Fixed part of a small push button, which must click into a panel by hand and come out again from below. Heights are from the panel's face.

- Panel: 1.5 mm aluminium, 24 mm hole. Under it lies a 1.2 mm steel plate with a 26.2 mm hole.
- Plunger: 18 mm across, 3 mm of stroke. Its skirt's edge is at -2.5 when up. Two 5 mm wide legs carry hooks with upper faces at -11, which reach 10 mm from the axis and must be caught there. At 90° to the legs the skirt is notched 8 mm wide, up to +2.
- Switch: body 12 x 12 mm, stem top 12.5 mm above its seat and due at -4.5. Its 10 x 8 mm foot clips through 2 mm of material. It must not take the blow of a 50 N slap.
- No rattle; polished gold look.
- 20,000 a year.

Snap tabs, a smooth bore and a gold finish all point to moulded ABS, metallised afterwards.

The switch fixes the depth: its seat is at -17, with a 2 mm floor and a 10.2 x 8.2 mm opening for the foot. The bore is 18.5 mm at the bottom and opens upwards by 0.5° a side. A 27.5 mm rim covers the panel's hole.

Two tabs, 7 mm wide, are rooted at -15 and point upwards. They stand 0.7 mm beyond the hole, so they bend 0.7 mm on the way in. Each is a piece of a ring, 1.36 mm thick at the root, and its inner corners lie 1.15 mm from the neutral axis: 3 x 1.15 x 0.7 / 13.3² = 1.4 % strain, which ABS bears for the few times that a button goes in or out. Their catches slope at 25° and stay 0.2 mm bent under the panel, which wedges the rim down and stops rattle. They sit where the plunger is notched, so they can be squeezed in for removal.

Four 3 mm pillars with tops at -5.5 stop the skirt after 3 mm, before the switch bottoms. Slots 5.6 mm wide catch the hooks at -11 and run out through the floor.

The part in CadQuery (millimetres):

```python
"""Options housing."""

from math import cos, radians, sin, tan
import cadquery as cq

DRAFT = 1
FINE_DRAFT = 0.5
PLAY = 0.2
PANEL_T = 1.5
OPTIONS = (24, 27.5, 18)
RIM_H = 3
CUP_DEPTH = 17
CUP_FLOOR = 2
STROKE = 3
PLUNGER_PLAY = 0.25
TAB_W = 7
TAB_T = 1.2
TAB_ROOT = 15
TAB_SLIT = 1.2
BARB = 0.7
TAB_RAMP, TAB_GRIP = 25, 0.2  # the tab's sloped catch, and how far the panel's edge holds it bent
SKIRT = 2.5
LEG_W = 5
HOOK_Z = 11
STOP_D = 3
STOP_ANGLE = 60
SWITCH_FOOT = (10, 8)


def lean(height, angle=FINE_DRAFT):
    return height * tan(radians(angle))


def turned(*points):
    """A solid of revolution about z from its (radius, height) outline."""
    return cq.Workplane("XZ").polyline(points).close().revolve(360, (0, 0, 0), (0, 1, 0))


def post(d, root, tip):
    """A drafted post or core pin between two heights, d across at its tip."""
    return turned((0, tip), (d / 2, tip), (d / 2 + lean(abs(root - tip)), root), (0, root))


def slot(at, width, height, length):
    """A drafted slot along y, open at its foot; width counts at its closed end."""
    w = width / 2
    return (
        cq.Workplane("XZ")
        .polyline([(-w - lean(height), 0), (w + lean(height), 0), (w, height), (-w, height)])
        .close()
        .extrude(length / 2, both=True)
        .translate(at)
    )


def cup_bore(size, z):
    """Radius of a housing's bore at height z."""
    return size[2] / 2 + PLUNGER_PLAY + lean(z + CUP_DEPTH)


size = OPTIONS

body, rim, bottom = size[0] / 2 - 0.15, size[1] / 2, -CUP_DEPTH - CUP_FLOOR
lip, foot, tooth = cup_bore(size, RIM_H), cup_bore(size, -CUP_DEPTH), size[0] / 2 + BARB
catch = -PANEL_T - lean(BARB - TAB_GRIP, TAB_RAMP)
tip = catch + lean(2 * BARB, TAB_RAMP)

housing = (
    cq.Workplane("XZ")
    .moveTo(lip + 0.8, RIM_H)
    .lineTo(0, RIM_H)
    .lineTo(0, bottom)
    .lineTo(body + lean(bottom, DRAFT), bottom)
    .lineTo(body, 0)
    .lineTo(rim, 0)
    .lineTo(rim, 0.6)
    .radiusArc((lip + 0.8, RIM_H), -4)
    .close()
    .revolve(360, (0, 0, 0), (0, 1, 0))
)

# Two snap tabs, each in a window of the wall, wedge under the panel and draw the rim down
windows = cq.Workplane("XY", origin=(0, 0, -TAB_ROOT)).box(
    size[1] + 1, TAB_W + 2 * TAB_SLIT, TAB_ROOT, centered=(True, True, False)
)
tabs = turned(
    (0, -TAB_ROOT),
    (lip + TAB_T, -TAB_ROOT),
    (lip + TAB_T - 0.1, catch - 6),
    (tooth, catch - 0.6),
    (tooth, catch),
    (tooth - 2 * BARB, tip),
    (0, tip),
).intersect(cq.Workplane("XY").box(size[1], TAB_W, 2 * CUP_DEPTH))
housing = housing.cut(windows).union(tabs).cut(post(2 * foot, RIM_H, -CUP_DEPTH))

# Four pillars end the stroke before the switch bottoms
pillar = post(STOP_D, -CUP_DEPTH, -SKIRT - STROKE).val()
pillars = (
    cq.Workplane("XY")
    .rarray(2 * foot * cos(radians(STOP_ANGLE)), 2 * foot * sin(radians(STOP_ANGLE)), 2, 2)
    .eachpoint(lambda loc: pillar.moved(loc))
)
housing = housing.union(pillars)

for side in (-1, 1):  # slots for the plunger's hooks
    at = (0, side * (size[2] / 2 + 2), bottom)
    housing = housing.cut(slot(at, LEG_W + 3 * PLAY, -bottom - HOOK_Z, 5))

switch_foot = cq.Workplane("XY", origin=(0, 0, bottom)).box(
    SWITCH_FOOT[0] + PLAY, SWITCH_FOOT[1] + PLAY, CUP_FLOOR, centered=(True, True, False)
)
result = housing.cut(switch_foot)
```
